- The last bending link of a robot wrist; houses the tool-roll drive.
- Datum: z is the tool axis, y the bend axis; they cross at 0.
- Fork: cheeks 96 mm apart, root 86 mm from the bend axis; swings ±120°.
- Bend reducer, −y side: 52 mm output disc with its face at y = −33, body 63 across; eight M4 × 12 screws on a 36 circle, driven from inside, 4 mm pin.
- Support bearing, +y side: 52 × 7 mm, bonded into a bore 0.03 mm larger, inner face at y = 38, coaxial within 0.04. Cables enter through it.
- Tool drive, from the front: flange 79 across seated at z = 79, eight M4 on a 71 circle; motor 40 square, ending at z = −16. A cover ring of 90 mm meets the barrel at z = 100.
- Motor plugs behind it must be reachable. Two M3 cable-tie mounts, one inside, one outside.
- Zero: with the wrist straight, a 4 mm gauge pin through the +y cheek enters the barrel at x = 0, z = −43.
- 34 N m peak on both axes; 1,000 a year.

It is a hollow shell with bores on two crossing axes, so I cast it in A356 over one sand core, heat-treat it and mill the seats. The tube is 90 mm across with walls of mostly 6 mm, from about z = −49 to 100. Its rear corner swings at about 67 mm radius, clear of the fork's root at 86. The side bosses are faced at ±45.5 mm, which leaves 2.5 mm to each cheek.

The bend reducer's screws clamp a 5 mm wall. Their heads span 43 mm, and the bore behind the bearing is 49, so a driver reaches them straight through the far side before the bearing goes in. The same way later takes the cables.

At the front, a 79 mm bore centres the tool drive. At the rear, a 56 mm opening reaches the plugs, with a 77 mm recess and four M3 threads for a flush lid. A flat along the back gives the outer tie mount its seat.

The part in build123d (millimetres):

```python
"""Wrist barrel."""

from collections import namedtuple
from functools import cache
from math import copysign, cos, hypot, radians, sin, tan
from build123d import *

FLANGE = 120
LEAD = 0.5
STOCK = 3
DRAFT = 1.5
WALL = 6
PITCH = {3: 0.5, 4: 0.7, 5: 0.8, 6: 1, 8: 1.25, 10: 1.5, 12: 1, 25: 1.5}
TAP_DRILL = {3: 2.5, 4: 3.3, 5: 4.2, 6: 5, 8: 6.8, 10: 8.5, 12: 11, 25: 23.5}
CLEAR = {3: 3.4, 4: 4.5, 5: 5.5, 6: 6.6, 8: 9}
DOWEL_LONG = {4: 8, 5: 10, 6: 16}
BORE_LEAD_ANGLE = 30
UP = (0, 0, 1)
DOWN = (0, 0, -1)
NEAR = (0, -1, 0)
FAR = (0, 1, 0)
REAR = (1, 0, 0)
Reducer = namedtuple("Reducer", "output face out_circle out_screw out_count body flange seat back length circle screw count bore")
ROLL_GEAR = Reducer(60, 10, 42, 4, 8, 77, 90, 22, 29, 32, 84, 3, 12, 8)
BEND_GEAR = Reducer(52, 10, 36, 4, 8, 63, 79, 22, 29, 32, 71, 4, 8, 8)
TOOL_GEAR = Reducer(52, 10, 42, 4, 8, 63, 79, 22, 29, 32, 71, 4, 8, 8)
ROLL_PLATE = 12
BEND_OUTPUT = -33
BARREL_R = 45
BARREL_REAR = -48
BARREL_SEAM = 100
WRIST_BOSSES = (78, 72)
IDLE_BEARING = (40, 52, 7)
IDLE_SEAT = IDLE_BEARING[1] + 0.03
BARREL_PAD, BARREL_TIE_Z = (46.5, 22, 52), 43  # the flat along the barrel's back: its height over the axis, its width and its front end
WRIST_LID_D, WRIST_LID_SEAT, WRIST_LID_CIRCLE, WRIST_OPENING, IDLE_WALL, WRIST_TIE_Z = 76, -46, 66, 56, 34, -30


def facing(at, out, x=None):
    """The plane through a point whose normal points out."""
    across, normal = Vector(x or (FAR if out[0] else REAR)), Vector(out)
    return Plane(origin=at, z_dir=out, x_dir=across - normal * across.dot(normal))


ROLL_MOTOR = ROLL_GEAR.back + ROLL_PLATE


def polar(r, angle):
    return r * cos(radians(angle)), r * sin(radians(angle))


def bolt_circle(d, count, start=0.0, centre=(0, 0)):
    return [(centre[0] + u, centre[1] + v) for u, v in (polar(d / 2, start + 360 * k / count) for k in range(count))]


def output_holes(gear, centre=(0, 0)):
    return bolt_circle(gear.out_circle, gear.out_count, 0, centre)


def dowel_hole(gear, centre=(0, 0)):
    return bolt_circle(gear.out_circle, 1, 180 / gear.out_count, centre)


def dowel_size(gear):
    return min(gear.out_screw, max(DOWEL_LONG))


def from_behind(points):
    return [(u, -v) for u, v in points]


def case_holes(gear, centre=(0, 0)):
    return bolt_circle(gear.circle, gear.count, 180 / gear.count, centre)


def spots(out, level, points):
    """Points of the face that is square to one axis, at that level; each is given by its two other coordinates."""
    k = [abs(c) for c in out].index(1)
    return [(*p[:k], level, *p[k:]) for p in points]


Cut = namedtuple("Cut", "kind at out size depth over through")
MIDDLE = [(0, 0)]


def drilled(out, level, points, d, depth, through=True):
    return Cut("drill", spots(out, level, points), out, d, depth, 0, through)


def tapped(out, level, points, screw, depth, through=False):
    return Cut("tap", spots(out, level, points), out, screw, depth, 0, through)


def reamed(out, level, points, d, depth, through=True):
    return Cut("ream", spots(out, level, points), out, d, depth, 0, through)


def pinned(out, level, points, d):
    """For one half of a dowel: the reamer stops short, and leaves a shoulder that keeps the pin from wandering."""
    return reamed(out, level, points, d, DOWEL_LONG[d] / 2 + 0.2, False)


def recess(out, level, points, d, depth, over=0):
    return Cut("recess", spots(out, level, points), out, d, depth, over, False)


def seat(out, level, points, d, depth):
    """An H7 bore with a lead-in."""
    return Cut("seat", spots(out, level, points), out, d, depth, 0, False)


def flare(lead, angle=BORE_LEAD_ANGLE):
    """By how much a lead-in cone changes a radius."""
    return lead * tan(radians(angle))


def faced(out, level, centre, size, over=2 * STOCK):
    return Cut("face", spots(out, level, [centre]), out, size, 0, over, False)


def pilot_hole(cut):
    """Diameter and full depth of the drill that goes ahead of a tap or reamer."""
    if cut.kind == "tap":
        return TAP_DRILL[cut.size], cut.depth + 2.5 * PITCH[cut.size]
    return round(cut.size - (0.2 if cut.size <= 13 else 0.5), 1), cut.depth + 1


def chamfered(profile):
    """The corners of a turned profile; a third number breaks that corner by so much."""
    points = []
    for before, corner, after in zip([profile[-1], *profile], profile, [*profile[1:], profile[0]]):
        for other in (before, after) if len(corner) == 3 else ():
            share = corner[2] / hypot(other[0] - corner[0], other[1] - corner[1])
            points.append((corner[0] + (other[0] - corner[0]) * share, corner[1] + (other[1] - corner[1]) * share))
        if len(corner) == 2:
            points.append(corner)
    return points


def turned(profile, on=Plane.XY):
    """A profile of (radius, height) revolved about the plane's normal."""
    with BuildPart() as part:
        with BuildSketch(Plane(on.origin, on.x_dir, -on.y_dir)):
            with BuildLine():
                Polyline(*chamfered(profile), close=True)
            make_face()
        revolve(axis=Axis(on.origin, on.z_dir))
    return part.part


def cutter(cut):
    """What one feature takes away, with its mouth at the origin."""
    if cut.kind in ("face", "pocket"):
        with BuildPart() as block:
            with BuildSketch(Plane.XY.offset(-cut.depth)):
                RectangleRounded(*cut.size) if cut.kind == "pocket" else Rectangle(*cut.size)
            extrude(amount=cut.depth + cut.over)
        return block.part
    if cut.kind == "seal_seat":
        r, lead = cut.size[0] / 2, cut.size[1]
        return turned([(0, 0), (r + flare(lead), 0), (r, -lead), (r, -cut.depth), (0, -cut.depth)])
    r = cut.size / 2
    wall = [(r, cut.over), (r, -cut.depth)]
    if cut.kind == "seat":
        wall = [(r + LEAD, 0), (r, -LEAD), (r, -cut.depth)]
    if cut.kind == "ream":
        wall = [(r + 0.3, 0), (r, -0.3), (r, -cut.depth)]
    if cut.kind == "sink":
        head, r = 1.12 * cut.size, CLEAR[cut.size] / 2  # ISO 10642
        wall = [(head, 0), (r, r - head), (r, -cut.depth)]
    floor = [(0, -cut.depth - (0.3 * cut.size if cut.kind == "drill" and not cut.through else 0))]
    if cut.kind in ("tap", "ream") and not cut.through:
        d, deep = pilot_hole(cut)
        floor = [(d / 2, -cut.depth), (d / 2, -deep), (0, -deep - 0.3 * d)]
    return turned([(0, wall[0][1]), *wall, *floor])


def machine(cuts):
    """Takes the features off the part that is being built."""
    tools = [(cut, cutter(cut)) for cut in cuts.values()]
    add([facing(at, cut.out).location * tool for cut, tool in tools for at in cut.at], mode=Mode.SUBTRACT)


def drafted(outline, on, height, edge=0):
    """An outline on a parting plane, drawn out with draft; a negative height goes to the back. Its far edge is rounded."""
    with BuildPart() as part:
        with BuildSketch(on):
            add(outline)
        extrude(amount=height)
        way = on.z_dir * copysign(1, height)
        draft([f for f in part.faces() if abs(f.normal_at().dot(way)) < 0.5], Plane(on.origin, z_dir=way), DRAFT)
        if edge:
            fillet(part.faces().sort_by(Axis(on.origin, way))[-1].edges(), edge)
    return part.part


def rounded(*points):
    """A polygon of (u, v) or (u, v, corner radius)."""
    with BuildSketch() as sketch:
        with BuildLine():
            Polyline(*[p[:2] for p in points], close=True)
        make_face()
        for u, v, radius in (p for p in points if len(p) == 3):
            fillet(sketch.vertices().sort_by_distance((u, v, 0))[0], radius)
    return sketch.sketch


def oblong(u0, u1, v0, v1, radius):
    return rounded((u0, v0, radius), (u1, v0, radius), (u1, v1, radius), (u0, v1, radius))


def boss(at, out, d, height, slope=3):
    """A cast cone with a broken edge."""
    return turned([(0, 0), (d / 2, 0), (d / 2 - height * tan(radians(slope)), height, 1), (0, height)], facing(at, out))


def end_draft(on, low, high):
    """What is kept of a round form that lies in the parting: its two ends get draft. The plane's u is the pull."""
    back = 200 * tan(radians(DRAFT))
    with BuildPart() as part:
        with BuildSketch(on):
            add(rounded((0, low), (200, low + back), (200, high - back), (0, high), (-200, high - back), (-200, low + back)))
        extrude(amount=600, both=True)
    return part.part


def side(y):
    """The plane of the arm's side view at y: its u is x and its v is z."""
    return facing((0, y, 0), NEAR)


BEND_ZERO = 43
BARREL_FLOOR = FLANGE - ROLL_MOTOR
IDLE_FACE = BARREL_R - IDLE_BEARING[2]


@cache
def barrel_casting():
    with BuildPart() as casting:
        add(turned([(0, BARREL_REAR - 5), (BARREL_R, BARREL_REAR - 5), (BARREL_R, BARREL_SEAM + 9), (0, BARREL_SEAM + 9)]))
        pad = oblong(BARREL_R - WALL, BARREL_PAD[0], BARREL_REAR - 5, BARREL_PAD[2], 1.5)
        add([drafted(pad, side(0), s * BARREL_PAD[1] / 2, 1) for s in (1, -1)])
        add(end_draft(Plane.YZ, BARREL_REAR - 1, BARREL_SEAM + STOCK + 1), mode=Mode.INTERSECT)
        for out, d in zip((NEAR, FAR), WRIST_BOSSES):
            add(boss((0, 0, 0), out, d, BARREL_R + STOCK, 2))
    return casting.part


@cache
def barrel_core():
    r = BARREL_R - WALL
    with BuildPart() as core:
        add(turned([(0, BARREL_REAR + WALL), (r, BARREL_REAR + WALL, 4), (r, BARREL_FLOOR - 28), (27, BARREL_FLOOR - 18), (27, BARREL_FLOOR + STOCK),
                    (36, BARREL_FLOOR + STOCK, 2), (36, BARREL_SEAM + 34), (0, BARREL_SEAM + 36)]))
        add(boss((0, -50, -4), FAR, 90, 25, 8), mode=Mode.SUBTRACT)
        add(boss((0, 50, -2), NEAR, 73, 50 - IDLE_WALL, 8), mode=Mode.SUBTRACT)
        add(boss((0, 20, 0), FAR, 42, 50))
    return core.part


BARREL_CUTS = dict(
    gear_face=faced(NEAR, -BARREL_R - 0.5, (0, 0), (82, 82), STOCK),
    gear_well=recess(NEAR, -BARREL_R - 0.5, MIDDLE, BEND_GEAR.body + 2, BARREL_R + 0.5 + BEND_OUTPUT - 3),
    gear_pilot=seat(NEAR, BEND_OUTPUT - 3, MIDDLE, BEND_GEAR.output, 3),
    gear=drilled(NEAR, BEND_OUTPUT, output_holes(BEND_GEAR), CLEAR[4], 8),
    dowel=pinned(NEAR, BEND_OUTPUT, from_behind(dowel_hole(BEND_GEAR)), dowel_size(BEND_GEAR)),
    zero=reamed(FAR, BARREL_R, [(0, -BEND_ZERO)], 4, 4, False),
    idle_face=faced(FAR, BARREL_R + 0.5, (0, 0), (82, 82), STOCK),
    bearing=seat(FAR, BARREL_R + 0.5, MIDDLE, IDLE_SEAT, IDLE_BEARING[2] + 0.5),
    shoulder=recess(FAR, IDLE_FACE, MIDDLE, 49, 9),
    heads=recess(FAR, BEND_OUTPUT + 5, MIDDLE, 46, 0, STOCK),
    front=faced(UP, BARREL_SEAM, (0, 0), (94, 94), 4),
    pilot=seat(UP, BARREL_SEAM, MIDDLE, TOOL_GEAR.flange, BARREL_SEAM - BARREL_FLOOR),
    passage=recess(UP, BARREL_FLOOR, MIDDLE, 60, 22),
    roll=tapped(UP, BARREL_FLOOR, case_holes(TOOL_GEAR), 4, 10),
    lid=recess(DOWN, WRIST_LID_SEAT, MIDDLE, WRIST_LID_D + 1, 0, STOCK + 0.5),
    opening=recess(DOWN, WRIST_LID_SEAT, MIDDLE, WRIST_OPENING, WALL - 1),
    lid_screws=tapped(DOWN, WRIST_LID_SEAT, bolt_circle(WRIST_LID_CIRCLE, 4, 45), 3, BARREL_REAR + WALL - WRIST_LID_SEAT, True))
BARREL_JIG = dict(tie=tapped(REAR, BARREL_PAD[0], [(0, BARREL_TIE_Z)], 3, BARREL_PAD[0] - BARREL_R + WALL + 0.5, True),
                  inner_tie=tapped(FAR, BARREL_R + 0.5, [(0, WRIST_TIE_Z)], 3, BARREL_R + 0.5 - IDLE_WALL, True))

with BuildPart() as barrel:
    add(barrel_casting())
    add(barrel_core(), mode=Mode.SUBTRACT)
    machine(BARREL_CUTS | BARREL_JIG)

result = barrel.part
```
